A robot's track sprocket has to be driven by a gear motor whose shaft is too short and thin to hold it directly. Design the piece between them. All positions are along the shaft from z = 0, which lies 1.5 mm outside the frame.

1. Motor shaft: 4 mm, 3.5 mm over its flat, ending at z = 10.5 with a 0.3 mm chamfer. The flat starts at z = 0.5.
2. Sprocket: two plastic halves with a D-shaped bore of 7.0 mm, its flat 2.775 mm from the centre. They fill z = 16 to 30.5 and must be held endways without being crushed as the plastic creeps.
3. The outer half has a recess, 11.2 mm wide at its floor, for whatever holds it.
4. The sprocket's position along the shaft must repeat without measuring.
5. Torque 0.29 N m stalled, either way; 200 rpm.
6. Side load 14 N at z = 25.5.
7. Pupils fit it with a hex key. 6,000 a year.

The piece is round about one axis, so I turn it from 12 mm bar in 6061-T6 and mill one flat. The 4.03 mm bore ends in a flat floor at 10.5 mm. Its last 0.2 mm is left at the drilled 3.9 mm, which the chamfer on the shaft's end clears. Pushed home, it stops on the shaft's end, so the sprocket's position repeats without a gauge. A radial M3 thread at z = 5 has about 4 mm of wall to bite in, and its screw bears on the shaft's flat.

The shoulder at z = 16 seats the sprocket. Beyond it the spigot is 6.85 mm with its flat at 2.7 mm, an easy sliding fit in the plastic.

The spigot ends in a 5 mm neck that reaches z = 31.2, which is 0.7 mm past the plastic. An end screw in the M3 thread clamps its washer on this neck, metal to metal. A wave washer in the 0.7 mm gap then presses the halves lightly and follows their creep.

The part in CadQuery (millimetres):

```python
"""Coupling. Takes the motor's D shaft at z = 0 and keys the sprocket on its flatted spigot"""

import cadquery as cq

BREAK = 0.4
M3_TAP = 2.5
SPLIT_W = 70
HUB_FLOOR = 2.5
SHEET = 2
CHASSIS_W = 40.5
MOTOR_W = CHASSIS_W - SHEET
SHAFT_L = 14
COUPLING_D, COUPLING_W, COUPLING_L = 12, 42, 16
COUPLING_BORE, COUPLING_PILOT, COUPLING_SCREW = 4.03, 3.9, 5
COUPLING_BORE_L = MOTOR_W + SHAFT_L - COUPLING_W  # its flat floor stops on the end of the shaft, which sets the track's line
COUPLING_REAM_L = COUPLING_BORE_L - 0.2
SPIGOT_D = 6.85
SPIGOT_FLAT = 2.7
NECK_D, NECK_L, WAVE_GAP = 5, 1, 0.7  # the end screw seats on the neck, and only the wave washer round it presses on the plastic
SPIGOT_L = SPLIT_W + HUB_FLOOR + WAVE_GAP - COUPLING_W - COUPLING_L
SPIGOT_THREAD_L, SPIGOT_DRILL_L = 8.5, 10.5


top = COUPLING_L + SPIGOT_L
coupling = cq.Workplane("XY").circle(COUPLING_D / 2).extrude(COUPLING_L).edges("%CIRCLE").chamfer(BREAK)
spigot = (
    cq.Workplane("XY", origin=(0, 0, COUPLING_L))
    .circle(SPIGOT_D / 2)
    .extrude(SPIGOT_L - NECK_L)
    .edges(">Z")
    .chamfer(BREAK)
)
neck = cq.Workplane("XY", origin=(0, 0, COUPLING_L)).circle(NECK_D / 2).extrude(SPIGOT_L)
flat = cq.Workplane("XY", origin=(0, SPIGOT_FLAT, COUPLING_L)).box(
    2 * SPIGOT_D, SPIGOT_D - SPIGOT_FLAT, SPIGOT_L, centered=(True, False, False)
)

# reamed bore for the shaft, and M3 thread for the end screw with its drill's point
bore = (
    cq.Workplane("XZ")
    .polyline([(0, 0), (COUPLING_BORE / 2 + BREAK, 0), (COUPLING_BORE / 2, BREAK), (COUPLING_BORE / 2, COUPLING_REAM_L),
               (COUPLING_PILOT / 2, COUPLING_REAM_L), (COUPLING_PILOT / 2, COUPLING_BORE_L), (0, COUPLING_BORE_L)])
    .close()
    .revolve(360, (0, 0), (0, 1))
)
thread = (
    cq.Workplane("XZ")
    .polyline([(0, top), (0, top - SPIGOT_DRILL_L - 0.3 * M3_TAP), (M3_TAP / 2, top - SPIGOT_DRILL_L),
               (M3_TAP / 2, top - SPIGOT_THREAD_L), (1.5, top - SPIGOT_THREAD_L), (1.5, top)])
    .close()
    .revolve(360, (0, 0), (0, 1))
)

# M3 for the screw on the shaft's flat
screw = cq.Workplane("XZ", origin=(0, 0, COUPLING_SCREW)).circle(1.5).extrude(-COUPLING_D)

result = coupling.union(spigot).union(neck).cut(flat).cut(bore).cut(thread).cut(screw)
```
